Inside a car battery module, this bar joins one group of three cells to the next, carrying 200 A continuously and 800 A for 10 seconds; each module takes six, so we need three million a year. From the midpoint between the groups' leads, two bundles, each of three 45 x 0.4 mm leads, stand 13.65 mm to either side, and both fold the same way, first toward second, 10 mm along the bar's outer face; the plastic tray behind has 3.8 mm pegs 26 mm above and below that point, and its walls leave 15 mm on the first bundle's side, 26.5 mm on the other and 65 mm of height. A 4 mm wide sensing tab lands 27-31 mm above the point and 19.5 mm toward the second bundle, and the same bar must serve the module's other half, where the leads fold the opposite way.

Both bundles fold in the same direction, so only the first can come round an edge of the bar. The second needs a slot, with a 9.7 mm strip beyond it for its folded leads to be welded to.

The slot is 48 mm high for 45 mm leads. All the current has to pass above and below it: in a bar 64 mm high and 4 mm thick, that leaves 2 x 8 x 4 = 64 mm², or 3.1 A/mm² at 200 A. At 800 A, 12.5² x 0.0175 / 3.45 gives 0.8 K/s, about 8 K in 10 seconds.

At three million a year I blank it flat from ETP copper strip. The slot's width and the peg holes are both 4 mm, one thickness, so the punches aren't slender. Tumbling takes off burrs that could cut the 0.4 mm leads.

Top and bottom are symmetrical. Given a half turn in its own plane, the same bar fits the pegs in the module's other half.

The model, in CadQuery:

```python
"""Link bar. Flat, about its peg holes. One bundle of leads comes round the -x edge, the next through the slot."""

import cadquery as cq

PARALLEL = 3
CELL_T = 8.6
TAPE_T = 0.1
CELL_PITCH = CELL_T + TAPE_T
FOAM_GAP = 1.3
GROUP = PARALLEL * CELL_PITCH - TAPE_T + FOAM_GAP
BAR_T = 4
BAR_H = 64
BAR_R = 2
BAR_GAP = 1
LINK_W = 37
SLOT_W = 4
SLOT_H = 48
SLOT_R = 1.5
LINK_X = BAR_GAP + (LINK_W - GROUP) / 2
SLOT_X = BAR_GAP + (GROUP - SLOT_W) / 2
BAR_PEGS = (-26, 26)  # above and below the leads, midway between two bundles
PEG_HOLE = 4

slot = (
    cq.Workplane("XY")
    .center(SLOT_X, 0)
    .rect(SLOT_W, SLOT_H)
    .extrude(BAR_T)
    .edges("|Z")
    .fillet(SLOT_R)
)

bar = (
    cq.Workplane("XY")
    .center(LINK_X, 0)
    .rect(LINK_W, BAR_H)
    .extrude(BAR_T)
    .edges("|Z")
    .fillet(BAR_R)
    .cut(slot)
    .faces(">Z")
    .workplane(origin=(0, 0, 0))
    .pushPoints([(0, z) for z in BAR_PEGS])
    .hole(PEG_HOLE)
)

result = bar
```
